Keep dust out of a small actuator where its rod comes through the front. The rod is ground stainless steel, 13.94 mm across, and slides 25 mm at up to 133 mm/s with a film of grease. The target is IP40 in a dry hall, with 20 million double strokes, and drag must stay low because the motor is small.

The part sits in a groove in a plastic bush. Taking the groove's rear wall as datum and measuring forward, the groove is 16.6 across and 1.3 wide. Ahead of it the mouth narrows to 15.8 and ends at 2.0. Behind the datum the bush's bore is about 14.05. A moving plate comes as close as 5.6 mm. It must go in and out by hand from the front. We need 1,200 a year.

A soft ring with a thin lip suits this: NBR, which stands grease, pressed in a shut mould.

The heel is 16.7 across and 1.5 wide. The groove squeezes it by 0.1 on diameter and 0.2 in width, so it stays put without glue and no dust passes behind it. The rubber folds enough to go through the 15.8 mouth.

Only the lip touches the rod. The heel's bore is 14.2, clear of it, and from the middle of the heel the inside tapers to 13.6 at the front edge. The rod stretches that edge by 0.34, which keeps it closed with little drag. The lip is 0.9 thick at its end face and points outward, so it pushes dust off as the rod returns.

The ring is 2.4 long. The lip therefore stands 0.4 proud of the bush, where dirt falls away, and 3.2 clear of the moving plate.

CAD program (CadQuery, mm):

```python
"""Wiper. Origin in the heel's rear face, which lies on the groove's rear wall; forward is -Z.

The lip is drawn into the rod, the heel into its groove.
"""

import cadquery as cq

WIPER_D, WIPER_BORE_D, WIPER_NECK_D, WIPER_L = 16.7, 14.2, 15.8, 2.4
WIPER_LIP_D, WIPER_LIP_T, WIPER_HEEL_W = 13.6, 0.9, 1.5  # lip and heel as moulded, before they are squeezed


def turned(points):
    """A turned solid from the (diameter, z) corners of its outline."""
    return (
        cq.Workplane("XZ")
        .polyline([(d / 2, z) for d, z in points])
        .close()
        .revolve(360, (0, 0), (0, 1))
    )


result = turned([
    (WIPER_BORE_D, 0), (WIPER_D, 0), (WIPER_D, -WIPER_HEEL_W), (WIPER_NECK_D, -WIPER_HEEL_W),
    (WIPER_LIP_D + 2 * WIPER_LIP_T, -WIPER_L), (WIPER_LIP_D, -WIPER_L), (WIPER_BORE_D, -WIPER_HEEL_W / 2)])
```
